Design the clear body of a disposable sample tube, 2,000,000 a year, for 5 ml of liquid at 1.2 g/ml, 0.4 ml of loose beads and at least 1 ml of air. It hangs in 17.2 to 17.5 mm rack holes and is spun at 25,000 x g in a 45 degree rotor of 100 mm radius, in a fitted adapter. Volumes from 1 to 5 ml are read to a quarter millilitre. It is frozen to -86 °C.

Its polypropylene screw cap stops with the roof on the tube's rim. Down from there it has a right-hand 17.4 x 1.25 mm three-start thread to 4.5 mm, with crests at 16.05 mm, and a 20 mm skirt ending at 5 mm. Its sealing lip reaches 4 mm, is 14.19 mm across at 3.6 mm and 14.27 mm at the roof, and wants 0.2 mm of squeeze. Heated shut, it sees 3 bar.

Spinning sets the wall. At the barrel's foot the liquid presses with about 5.6 MPa on the outer side, so a 6.6 mm bore radius and a 1.3 mm wall give 28 MPa, just under polypropylene's 30. The same plastic as the cap keeps the squeeze when frozen.

I injection mould it from the tip, with one core for a seamless bore and split jaws for the neck thread. The barrel is 16.5 mm at most, to enter the rack hole, and tapers 0.65 degrees for draft. A 19.2 mm collar hangs it, 0.3 mm below the skirt. The 27 degree cone ends in a round tip, where beads and pellet gather.

The bore is 13.99 mm at the seal. Above it the mouth widens by 0.3 mm a side over 3 mm, to lead the lip in. The neck's root is 15.9 mm, just inside the cap's crests. The 0.08 mm deep ticks need no slides: the core is drawn first, and the barrel then shrinks 0.13 mm clear.

The ticks allow for the beads. Set for an empty tube, they would miss the quarter millilitre, as the beads lift every reading by 0.4 ml. So each tick stands at the level of its volume plus 0.4 ml, which is 2.7 to 3.1 mm higher. The 5 ml tick is then 52.2 mm above the tip, 2.8 mm below the collar.

The model, in build123d:

```python
"""Tube, from its tip at z = 0 to its rim at z = 62.5; HEIGHT includes the cap's roof."""

from math import cos, degrees, pi, radians, tan
from build123d import *

HEIGHT = 64
DRAFT = 1
CORNER_R = 0.25
TIP_R = 3
CONE_H, CONE_ANGLE = 23, radians(13.5)  # half of the cone's included angle
BARREL_D = 16.5
COLLAR_D, COLLAR_Z, COLLAR_H = 19.2, 55, 2.2
WALL = 1.3  # even from the tip to the collar, for the load of spinning
MOUTH_CHAMFER, MOUTH_LEAD = 0.3, 3  # leads the plug lip in and leaves its root free to bend
SCALES = [(200, (-6.3, -2.2, 0.45), (-4.9, -2.2, 0.35)),
          (500, (1.5, 5.2, 0.45), (0.2, 2.8, 0.35))]
SCALE_FROM, CAPACITY = 1000, 5000
BEADS = 400  # microlitres of glass in the liquid, which lift its level
TICK_DEPTH = 0.08  # the ink lies in a shallow, round-bottomed engraving
THREAD_D, PITCH, STARTS, THREAD_DEPTH = 17.4, 1.25, 3, 0.75  # the neck's root clears the cap's crests by 0.15
LEAD = STARTS * PITCH
CAP_H = 6.5
ROOF = 1.5  # bears the pressure of a heated sample; its underside stops on the tube's rim
SKIRT_CHAMFER = 0.5  # lead-in below the thread
CONE_R = TIP_R / cos(CONE_ANGLE) + (CONE_H - TIP_R) * tan(CONE_ANGLE)
TAPER = (BARREL_D / 2 - CONE_R) / (COLLAR_Z - CONE_H)
NECK_Z, RIM_Z, CAP_Z = COLLAR_Z + COLLAR_H, HEIGHT - ROOF, HEIGHT - CAP_H
THREAD_Z = CAP_Z + SKIRT_CHAMFER


def radius(z, wall=WALL):
    """The bore's radius at height z; with a wall of 0, the outside's."""
    cone = (TIP_R - wall) / cos(CONE_ANGLE) + (z - TIP_R) * tan(CONE_ANGLE)
    return min(cone, CONE_R - wall + (z - CONE_H) * TAPER)


def level(microlitres):
    """The height to which this volume fills the empty tube."""
    z, step = TIP_R, 0.01
    held = 2 / 3 * pi * (TIP_R - WALL) ** 3
    while held < microlitres:
        held += pi * radius(z + step / 2) ** 2 * step
        z += step
    return z


def tube_form(wall, top):
    """Round tip, cone and barrel up to top, this wall inside the tube's skin."""
    knee = CONE_H + (wall / cos(CONE_ANGLE) - wall) / (tan(CONE_ANGLE) - TAPER)
    with BuildPart() as form:
        with BuildSketch(Plane.XZ):
            with BuildLine():
                tip = CenterArc((0, TIP_R), TIP_R - wall, -90, 90 - degrees(CONE_ANGLE))
                Polyline(tip @ 1, *[(radius(z, wall), z) for z in (knee, top)], (0, top), tip @ 0)
            make_face()
        revolve(axis=Axis.Z)
    return form.part


def tick(microlitres, left, right, width):
    """A shallow round groove in the tube's front, at the level of this volume of liquid with the beads in it."""
    z, floor_r = level(microlitres + BEADS), width ** 2 / (8 * TICK_DEPTH) + TICK_DEPTH / 2
    with BuildPart() as groove:
        with BuildSketch(Plane.XZ), Locations((radius(z, 0) - TICK_DEPTH + floor_r, z)):
            Circle(floor_r)
        revolve(axis=Axis.Z)
        with Locations((left, 0, z)):
            Box(right - left, BARREL_D, 3 * floor_r, align=(Align.MIN, Align.MAX, Align.CENTER), mode=Mode.INTERSECT)
    return groove.part


def edges_at(piece, z):
    """The circular edges at height z, from the axis outward."""
    return piece.edges().filter_by(GeomType.CIRCLE).filter_by_position(Axis.Z, z - 0.001, z + 0.001).sort_by(SortBy.RADIUS)


crest, root, flank = THREAD_D / 2, THREAD_D / 2 - THREAD_DEPTH, THREAD_DEPTH * tan(radians(30))
with BuildPart() as tube:
    add(tube_form(0, COLLAR_Z))
    # Scales
    for step, whole, part in SCALES:
        add([tick(v, *(part if v % 1000 else whole)) for v in range(SCALE_FROM, CAPACITY + 1, step)], mode=Mode.SUBTRACT)
    # Collar
    with BuildSketch(Plane.XY.offset(NECK_Z)):
        Circle(COLLAR_D / 2)
    extrude(amount=-COLLAR_H, taper=DRAFT)
    fillet(edges_at(tube, COLLAR_Z), CORNER_R)
    # Neck: relief, thread (plain at its major diameter) and rim
    with BuildSketch(Plane.XZ):
        Polygon((0, NECK_Z), (root, NECK_Z), (root, THREAD_Z - flank), (crest, THREAD_Z), (crest, THREAD_Z + LEAD),
                (root, THREAD_Z + LEAD + flank), (root, RIM_Z), (0, RIM_Z), align=None)
    revolve(axis=Axis.Z)
    fillet(edges_at(tube, NECK_Z)[0], CORNER_R)
    # Bore and mouth
    add(tube_form(WALL, RIM_Z), mode=Mode.SUBTRACT)
    chamfer(edges_at(tube, RIM_Z)[0], MOUTH_CHAMFER, MOUTH_LEAD, reference=tube.faces().sort_by(Axis.Z)[-1])

result = tube.part
```
